- Fixes a plastic googly eye to a toy's foam eyeball. A child presses it on, with no glue to dry.
- Datum: the middle of the eye's flat back, which is 17.5 mm across.
- The eyeball is a 30 mm polystyrene ball. Thumb pressure flattens it by about 0.7 mm where the eye goes.
- It should not show from the front.
- Solvents attack the ball.
- The load is the eye's own weight, a gram or so, and some fumbling by small hands.
- Two eyes per robot: 100,000 a year.

A flat eye meets a round ball, so the contact patch is set by how far the ball gives. Flattened by 0.7 mm, a 30 mm ball offers a circle of 2 × √(15² − 14.3²) = 9 mm. The tape is a disc of that size. A larger one would stand off the ball at its rim, and this one stays hidden behind the 17.5 mm eye.

Double-sided foam tape, 0.5 mm thick, sticks at once and brings no liquid solvent to the polystyrene. It is cut on a steel-rule die.

The disc has 64 mm² of adhesive for an eye that weighs about 0.01 N. Fumbling fingers are the real load, and the ball's skin will probably tear before the tape lets go.

The model, in FreeCAD:

```python
"""Eye tape. Origin in the middle of the face on the ball; the eye's back lies at z = 0.5."""

import FreeCAD as App
import Part
from FreeCAD import Vector

BALL_FLAT_D, EYE_TAPE_T = 9, 0.5
d = BALL_FLAT_D
thickness = EYE_TAPE_T

blank = Part.makeCylinder(d / 2, thickness)

result = blank
Part.show(result)
```
